A transformer's ferrite core is held together by two M3 rods, one each side, and something must press on its upper yoke. The same part has to anchor the supply's two output leads.

Measure from the middle of the yoke. It is 17 mm wide along x, with a notch across it, 10.4 mm wide and 1.5 mm deep. The rods stand at x ±22 and pull up to 100 N each. They are joined by metal below the core. Both leads, 4 mm thick, run at right angles to the bar at x 31, one above the other. Each sits in a nylon P-clip 10 mm wide, whose M4 screw is 10 mm further out; one screw serves both clips. A tug can put 30 N on each lead.

The core leaks a 40 kHz field strong enough to heat metal, and the surroundings reach some 60 °C. Quantity: 2,000 a year.

A metal bar would heat in the stray field and close a conducting loop through the two rods. G10 glass-epoxy laminate avoids both, and it creeps far less under steady clamping than an unfilled plastic. The bar is routed and drilled from 4 mm sheet, with 2 mm corner radii.

It is 10 mm wide, so it lies in the notch with 0.2 mm to spare each side and cannot turn. At 4 mm thick it stands 2.5 mm proud of the yoke. The highest bending is at the yoke's edge, 13.5 mm from a rod: 100 x 13.5/(10 x 4²/6) = 51 MPa, a small part of the laminate's strength.

One end runs on past its rod to a 4.5 mm hole at x 41 for the clip screw, making the bar 73 mm long. The clips sit above and below it and match its width. Both leads pulled together bend it edgewise, most at the yoke's edge: 60 x 22.5/(4 x 10²/6) = 20 MPa.

The model, in FreeCAD:

```python
"""Lead bar."""

import FreeCAD as App
import Part
from FreeCAD import Vector

M3_CLEAR = 3.4
M4_CLEAR = 4.5
BAR_W = 10
BAR_T = 4
BAR_R = 2
BAR_X = 22
CLIP_X = 31
CLIP_REACH = 10
BAR_HOLES = [(-BAR_X, M3_CLEAR), (BAR_X, M3_CLEAR)]
LEAD_BAR_HOLES = [*BAR_HOLES, (CLIP_X + CLIP_REACH, M4_CLEAR)]
holes = LEAD_BAR_HOLES

first, last = holes[0][0], holes[-1][0]
bar = Part.makeBox(
    last - first + BAR_W, BAR_W, BAR_T, Vector(first - BAR_W / 2, -BAR_W / 2, -BAR_T)
)
corners = [e for e in bar.Edges if e.BoundBox.ZLength > BAR_T / 2]
bar = bar.makeFillet(BAR_R, corners)
for x, d in holes:
    bar = bar.cut(Part.makeCylinder(d / 2, BAR_T + 2, Vector(x, 0, -BAR_T - 1)))

result = bar
Part.show(result)
```
